Under the pipetting row of a nucleic acid purifier, a loose tray must catch drops that pass the sliding table, and come out for cleaning.

Heights are from the base plate on which it lies; x is from the housing's rear, y from the middle of the pipetting row, in mm.
- Six pins, 3 across and 5 high, locate it: at x 260 and 400 with y ±161.9, and at x 196.1 and 425.9 with y 0.
- Piercing spikes stand over x 212 and tips over x 232, out to y ±149.5.
- The lowest moving part passes at height 8.5.
- With the table run back, its front edge is at x 245. The user then draws the tray out forward by hand and tilts it out over the sill, whose inner edge is at x 456 and whose top is at height 85.5.
- Worst spill: 14 channels of 1 ml.
- It is wiped with 70% ethanol and lit by ultraviolet lamps; no liquid may reach the base.
- 300 trays a year.

A tray without seams cannot leak at its corners and wipes clean, so I draw it in one stroke from a flat blank of 0.8 mm stainless 304, then passivate it. Left square, the rim's cut edges could cut the hand that lifts and wipes the tray, so both are broken by 0.2 mm before it is passivated.

It measures 226 x 320 mm, which leaves 0.4 mm to each pin. That covers 14 mm behind the spikes and 10.5 mm outside the last lane.

The rim is 6.5 mm high. It passes 2 mm under the moving parts, and its front need rise only 5 mm to clear the front pin when the tray is taken out. A spill of 14 ml stands 14,000 / (224 x 318) = 0.2 mm deep while the tray lies flat.

Tilted out, the tray does not hold that spill. Between table and sill there are 456 - 245 = 211 mm for its 226 mm, so it must tilt by 21°. The liquid then gathers at the rear rim, which is 5.7 mm high inside, and 5.7 x 14.8 / 2 x 318 = 13,400 mm³ or 13.4 ml is the most that stays in. A rim for twice the spill would be 9 mm high and strike the moving parts. So the user must soak up any spill with a cloth before tilting the tray, and the instructions must say so.

The corners have a 12 mm radius and the bottom edge 3.2 mm outside, so that the sheet flows in a single draw. Above the bottom radius 1.8 mm of upright wall still bears on the 5 mm pins.

CAD program (build123d, mm):

```python
"""Drip tray.

Z is from the bench, 37.5 below the top of the base plate; y is from the housing's middle, and the pipetting row's middle is at y 64.
"""

from build123d import *

CUT = Mode.SUBTRACT
SHEET = 1.5
FLOOR = 24
BASE_T = 12
BASE_Z = FLOOR + SHEET + BASE_T
MID = 64
TRAY_X = (198, 424)
TRAY_HALF = 160
TRAY_T = 0.8
TRAY_RIM = 6.5
TRAY_CORNER = 12
TRAY_BEND = 3.2
RIM_BREAK = 0.2  # on both cut edges of the rim, which a hand meets


def tray_form(inset, top):
    """The tray's outside, or with an inset its hollow, up to the height top."""
    with BuildPart() as form:
        with BuildSketch(Plane.XY.offset(BASE_Z + inset)):
            with Locations((sum(TRAY_X) / 2, MID)):
                RectangleRounded(TRAY_X[1] - TRAY_X[0] - 2 * inset, 2 * (TRAY_HALF - inset), TRAY_CORNER - inset)
        extrude(amount=top - inset)
        fillet(form.edges().group_by(Axis.Z)[0], TRAY_BEND - inset)
    return form.part


outside, hollow = tray_form(0, TRAY_RIM), tray_form(TRAY_T, TRAY_RIM)
with BuildPart() as tray:
    add(outside)
    add(hollow, mode=CUT)
    chamfer(tray.edges().group_by(Axis.Z)[-1], RIM_BREAK)

result = tray.part
```
